Our cabinet's door hangs on lift-off hinges with 16 mm pins. Anyone could lift the shut door off them, latched or not, so we want a catch on its inner face that stops it after 3 mm. One per cabinet, 300 a year.

It works against the lip that borders the top of the opening. With the door shut, the lip's flat underside spans from 7 to 20 mm behind the door's inner face. A sponge gasket is stuck to the door there, 10 mm thick before it is pressed, and its lower edge lies 11.25 mm below the lip's underside. The catch must not touch it.

Place it 73 mm from the hinge axis. The door swings outward and has to open without any extra movement. The catch carries nothing until someone lifts the door. Its surroundings are dry, but the door is opened outdoors.

The catch has to start on the door below the gasket, go round it, and end under the lip. A flat plate on edge can have that outline without any fold, so it is laser-cut from 5 mm mild steel, welded to the door and powder-coated with it.

Its top lies 3 under the lip, which is all the lift it allows of the pins' 16. The nose reaches from 12 to 26 behind the door, so it covers the rear 8 mm of the lip's flat. The step in front of it leaves 2 to the gasket's back and just over 1 to its lower edge.

A lifted door presses the nose down at most 20 from the door's face, which tries to tear the plate off. The welded edge is 70.5 long, more than three times that lever. The back tapers from 26 to 12 deep, since the bending dies out toward the lower end.

Nothing hooks over the lip, so the door swings out freely.

The part in FreeCAD (millimetres):

```python
"""Door keeper. It reaches round the gasket to just under the roof's lip, so that the shut door can't be lifted off its pins. The door is at x = 0."""

import math

import FreeCAD as App
import Part
from FreeCAD import Vector

PLATE_T = 5
GASKET_W, GASKET_T = 25, 10
KEEPER_L = 26
KEEPER_H = 80
KEEPER_PLAY = 3


def outline(*points):
    """A polygon; a third number at a corner is its radius."""
    corners = [Vector(p[0], p[1], 0) for p in points]
    arcs, ends = [], []
    for i, (x, y, *radius) in enumerate(points):
        corner = corners[i]
        if not radius:
            arcs.append(None)
            ends.append((corner, corner))
            continue
        r = radius[0]
        back = (corners[i - 1] - corner).normalize()
        ahead = (corners[(i + 1) % len(corners)] - corner).normalize()
        half = back.getAngle(ahead) / 2
        start = corner + back * (r / math.tan(half))
        end = corner + ahead * (r / math.tan(half))
        middle = corner + (back + ahead).normalize() * (r / math.sin(half) - r)
        arcs.append(Part.Arc(start, middle, end).toShape())
        ends.append((start, end))

    edges = []
    for i, arc in enumerate(arcs):
        edges.append(Part.LineSegment(ends[i - 1][1], ends[i][0]).toShape())
        if arc:
            edges.append(arc)
    return Part.Face(Part.Wire(edges))


gasket, low = -GASKET_T - 2, KEEPER_PLAY - GASKET_W / 2
keeper = outline((0, -KEEPER_H), (0, low), (gasket, low, 1), (gasket, 0, 2), (-KEEPER_L, 0, 4), (-KEEPER_L, low, 4), (gasket, -KEEPER_H, 4)).extrude(Vector(0, 0, PLATE_T))

result = keeper
Part.show(result)
```
